Please design the shaft of a stepping motor that drives a pulley directly. Depths are from the mounting face, positive to the rear.

- Output end: 12 h6, from -30, with a 4 x 4 x 25 key at its end and an M4 thread in the end face.
- Bearings 12 x 32 x 10 at 3 to 13 and 77.5 to 87.5; inner rings 18.4 outside.
- Rotor from 16 to 72: four toothed iron cores, bore 15.97 to 16.025, each with an inward tab 3.94 wide whose tip is 6.7 from the axis. Between them lie ring magnets of 16.4 bore, magnetised along the axis.

It carries 5.09 N m, 220 N radial at -17.5 and 60 N axial, endlessly both ways. The air gap is 0.1 mm, so rotor and bearings must run true. Dust and spray reach the output end. Yearly need: 20,000.

A magnetic shaft would short-circuit the ring magnets, so this one is stainless 303, which also stands the spray. It is turned, its keyways are milled, and its seats are ground between centres to run true.

A 17.5 mm collar from 13 to 16 stops the cores on one side and the front bearing on the other, and stays below the 18.4 ring. The cores' seat is 16.05, tight in every bore of the given range. Its rear end is the other bearing's shoulder. A keyway along the seat, 3.98 wide with its floor at 6.5, takes the tabs.

The journals are 12.01, a little over the 12 mm end, so the front bearing slides or must be pressed along that end, where h6 gives it from 0.011 play to 0.008 grip, and is tightest at its seat. Grooves of 11.6 let the grinding wheel run out. Bending there is about 5,350 / 153 = 35 MPa, low for this steel. The cores' seat has such a groove at the collar too, 15.6 in diameter from 16 to 17.5: without it, the wheel would leave a rounded corner that keeps the first core off the collar's face. That core bridges the groove and grips the seat behind it. The output keyway is 2.5 deep and open at the end.

CAD program (FreeCAD, mm):

```python
"""Shaft. z = 0 is the mounting face."""

import math
import FreeCAD as App
import Part
from FreeCAD import Vector

LEAD_IN = 0.3
BEARING_BORE = 12
BEARING_WIDTH = 10
FRONT_BEARING, REAR_BEARING = 3, 77.5  # depths
STACK_FRONT = 16
ROTOR_BORE = 16
TAB_TIP = 6.7
SHAFT_D, SHAFT_OUT, SHAFT_CHAMFER = 12, 30, 0.5
JOURNAL_D = BEARING_BORE + 0.01  # k5
SEAT_D, SEAT_TAPER = ROTOR_BORE + 0.05, 1  # ground; the cores are pressed on, and its end is the rear bearing's shoulder
TAB_FLOOR = TAB_TIP - 0.2  # of the keyway along the seat
COLLAR_D, COLLAR_FRONT = 17.5, FRONT_BEARING + BEARING_WIDTH
SHAFT_REAR = REAR_BEARING + BEARING_WIDTH
RUNOUT_WIDTH, RUNOUT_D, SEAT_RUNOUT_D = 1.5, 11.6, 15.6  # for the grinding wheel, at the journals and at the cores' seat
KEY_SIZE = 4
KEYWAY_DEPTH = 2.5
KEYWAY_WIDTH = KEY_SIZE - 0.02  # P9
KEY_LENGTH = 25
END_THREAD, END_COUNTERSINK, END_DRILL, CENTRE_ANGLE = 4, 5.6, 3.3, 60
END_THREAD_DEPTH, END_DRILL_DEPTH, REAR_CENTRE = 8, 11, 3.5


def lean(height, angle):
    return height * math.tan(math.radians(angle))


def turned(corners):
    """A solid of revolution about z, from a closed outline of (radius, z)."""
    points = [Vector(r, 0, z) for r, z in corners]
    outline = Part.Face(Part.makePolygon(points + points[:1]))
    return outline.revolve(Vector(0, 0, 0), Vector(0, 0, 1), 360)


def keyway(floor, centre, mouth):
    """The cutter of a keyway on the +x side, from its round end about z = centre to its open end at z = mouth."""
    half = KEYWAY_WIDTH / 2
    tip = centre - math.copysign(half, mouth - centre)
    a, b = Vector(floor, -half, mouth), Vector(floor, -half, centre)
    c, d = Vector(floor, half, centre), Vector(floor, half, mouth)
    outline = Part.Wire([
        Part.LineSegment(a, b).toShape(),
        Part.Arc(b, Vector(floor, 0, tip), c).toShape(),
        Part.LineSegment(c, d).toShape(),
        Part.LineSegment(d, a).toShape(),
    ])
    return Part.Face(outline).extrude(Vector(KEY_SIZE, 0, 0))


end, journal, seat, collar, runout, seat_runout = SHAFT_D / 2, JOURNAL_D / 2, SEAT_D / 2, COLLAR_D / 2, RUNOUT_D / 2, SEAT_RUNOUT_D / 2
drilled, sink = END_DRILL_DEPTH - SHAFT_OUT, (END_COUNTERSINK - END_THREAD) / 2 / lean(1, CENTRE_ANGLE / 2)
shaft = turned([
    (0, -SHAFT_OUT), (end - SHAFT_CHAMFER, -SHAFT_OUT), (end, SHAFT_CHAMFER - SHAFT_OUT), (end, FRONT_BEARING - 1),
    (journal, FRONT_BEARING), (journal, COLLAR_FRONT - RUNOUT_WIDTH), (runout, COLLAR_FRONT - RUNOUT_WIDTH), (runout, COLLAR_FRONT),
    (collar, COLLAR_FRONT), (collar, STACK_FRONT), (seat_runout, STACK_FRONT), (seat_runout, STACK_FRONT + RUNOUT_WIDTH),
    (seat, STACK_FRONT + RUNOUT_WIDTH), (seat, REAR_BEARING - SEAT_TAPER),
    (seat - LEAD_IN, REAR_BEARING), (runout, REAR_BEARING), (runout, REAR_BEARING + RUNOUT_WIDTH),
    (journal, REAR_BEARING + RUNOUT_WIDTH), (journal, SHAFT_REAR - SHAFT_CHAMFER), (journal - SHAFT_CHAMFER, SHAFT_REAR),
    (REAR_CENTRE / 2, SHAFT_REAR), (0, SHAFT_REAR - REAR_CENTRE / 2 / lean(1, CENTRE_ANGLE / 2)),
])
# Tapped centre hole
shaft = shaft.cut(turned([
    (0, -SHAFT_OUT), (END_COUNTERSINK / 2, -SHAFT_OUT), (END_THREAD / 2, sink - SHAFT_OUT), (END_THREAD / 2, END_THREAD_DEPTH - SHAFT_OUT),
    (END_DRILL / 2, END_THREAD_DEPTH - SHAFT_OUT), (END_DRILL / 2, drilled), (0, drilled + lean(END_DRILL / 2, 20)),
]))
# Keyway, open at the end
shaft = shaft.cut(keyway(end - KEYWAY_DEPTH, KEY_LENGTH - KEYWAY_WIDTH / 2 - SHAFT_OUT, -SHAFT_OUT - KEY_SIZE))
# Keyway for the cores' tabs, open at the rear
shaft = shaft.cut(keyway(TAB_FLOOR, STACK_FRONT, REAR_BEARING + KEY_SIZE))

result = shaft.removeSplitter()
Part.show(result)
```
